- Function: locks a drone's folding arm open, by hand and without tools, and slides back to let it fold.
- Datum: the fold pin, x = 0, with x outward along the arm.
- The joint's two half-round tongues together form a 42 mm cylinder up to x = 11.5, then a cone of 10 degrees a side, to x = 17 on one and 21 on the other. They must be held together without play.
- Behind them is a male thread M40 x 3, from x = 26 to 37, then a tube of 35 mm.
- A fixed ring of 46 mm diameter ends at x = 6.5.
- Tongues and thread are anodised aluminium.
- An O-ring of 34 x 2 mm is to seal on the tube near x = 55.
- The joint carries 57 N m of bending.
- Rain, grit, hundreds of openings. 800 a year.

Everything here is round, so I turn it from 6061 tube: bore, groove and thread in one chucking, which keeps cone and thread true to each other.

The mouth has the tongues' 10 degree cone. One turn advances 3 mm and closes the cone by 0.5 mm in radius. The front face stops at x = 8.5, 2 mm short of the ring, so the cone takes the force and not the end. The sleeve's thread begins at x = 21, behind the tongues, so it lets go after 16 mm, or 5.3 turns. The mouth is then at x = 24.5, clear of the tongues, and the sleeve slides on against the O-ring's drag.

The outside is 46 mm over most of its 52.5 mm length. Behind the thread a 42.6 mm relief lets the threading tool run out. The tail narrows to 41.5 mm and holds the O-ring in a groove of 38.3 mm, which squeezes its cord from 2 to 1.65 mm. This seals the tail, and its drag keeps the sleeve from creeping.

On a smooth outside a wet hand would slip when it tightens or frees the cone. The sleeve therefore has a straight knurl of 1 mm pitch from x = 22 to 38, where the wall over the thread is 3 mm; under the knurl's grooves, 0.45 mm deep, 2.5 mm of it is left. The knurl is rolled, as a cut one would have to start at an end or a groove. It is rolled before boring, while the wall is thick, on a band turned to 45.6 mm, so that its crests rise to 46 mm and no further.

Aluminium on aluminium galls once a thin coat has worn through. The sleeve is therefore hard anodised all over, cone and thread too, and mouth and thread are cut 0.15 mm over for the coat.

The part in build123d (millimetres):

```python
"""Lock sleeve."""

import math
from build123d import *

TONGUE_D = 42
CONE_X = 11.5
CONE = 10
LOCK_D = 40
SLEEVE_D, SLEEVE_X, TAIL_D, TAIL_X, STEP_D, STEP_BREAK = 46, (8.5, 61), 41.5, (50, 55), 43.5, 0.4
TAIL_BORE, RELIEF_D, RELIEF_X, SEAL_X, SEAL_GROOVE = 35.5, 42.6, (40, 50), 55.4, (38.3, 2.6)
SLEEVE_PLAY = 0.15  # in mouth and thread, with room for the hard anodising that keeps them from galling on the hinge
KNURL_X, KNURL_TEETH, KNURL_DEPTH = (22, 38), 143, 0.45  # straight, 1 mm pitch, rolled before boring; the crests end at SLEEVE_D


def tan(degrees):
    return math.tan(math.radians(degrees))


def outline(points, plane=Plane.XY):
    with BuildSketch(plane) as sketch:
        Polygon(*points, align=None)
    return sketch.sketch


def half_section(profile, axis=Axis.Z):
    """The sketch to revolve, from (diameter, station) points."""
    if axis == Axis.X:
        return outline([(s, d / 2) for d, s in profile])
    return outline([(d / 2, s) for d, s in profile], Plane.XZ)


def across(width):
    return -width / 2, width / 2


SLEEVE_OUTSIDE = [(SLEEVE_D - 1, SLEEVE_X[0]), (SLEEVE_D, SLEEVE_X[0] + 0.5), (SLEEVE_D, TAIL_X[0]), (STEP_D + STEP_BREAK / 2, TAIL_X[1] - STEP_BREAK),
                  (STEP_D - 1.5 * STEP_BREAK, TAIL_X[1]), (TAIL_D, TAIL_X[1]), (TAIL_D, SLEEVE_X[1] - 1), (TAIL_D - 2, SLEEVE_X[1])]
SLEEVE_MOUTH = [(TONGUE_D + 1.1, SLEEVE_X[0]), (TONGUE_D + SLEEVE_PLAY, SLEEVE_X[0] + 0.5), (TONGUE_D + SLEEVE_PLAY, CONE_X - SLEEVE_PLAY / 2 / tan(CONE))]

groove = [SEAL_X + w for w in across(SEAL_GROOVE[1])]
with BuildPart() as sleeve:
    bore = [*SLEEVE_MOUTH, (LOCK_D, CONE_X + (TONGUE_D - LOCK_D) / 2 / tan(CONE)), (LOCK_D, RELIEF_X[0]), (RELIEF_D, RELIEF_X[0]), (RELIEF_D, RELIEF_X[1]),
            (TAIL_BORE, RELIEF_X[1]), (TAIL_BORE, groove[0]), (SEAL_GROOVE[0], groove[0]), (SEAL_GROOVE[0], groove[1]), (TAIL_BORE, groove[1]), (TAIL_BORE, SLEEVE_X[1])]
    revolve(half_section(SLEEVE_OUTSIDE + bore[::-1], Axis.X), Axis.X)
    with BuildSketch(Plane.YZ.offset(KNURL_X[0])):  # the knurl's grooves, 90 degrees wide
        with PolarLocations(SLEEVE_D / 2, KNURL_TEETH):
            Polygon((-KNURL_DEPTH, 0), (0.03, -KNURL_DEPTH - 0.03), (0.03, KNURL_DEPTH + 0.03), align=None)
    extrude(amount=KNURL_X[1] - KNURL_X[0], mode=Mode.SUBTRACT)

result = sleeve.part
```
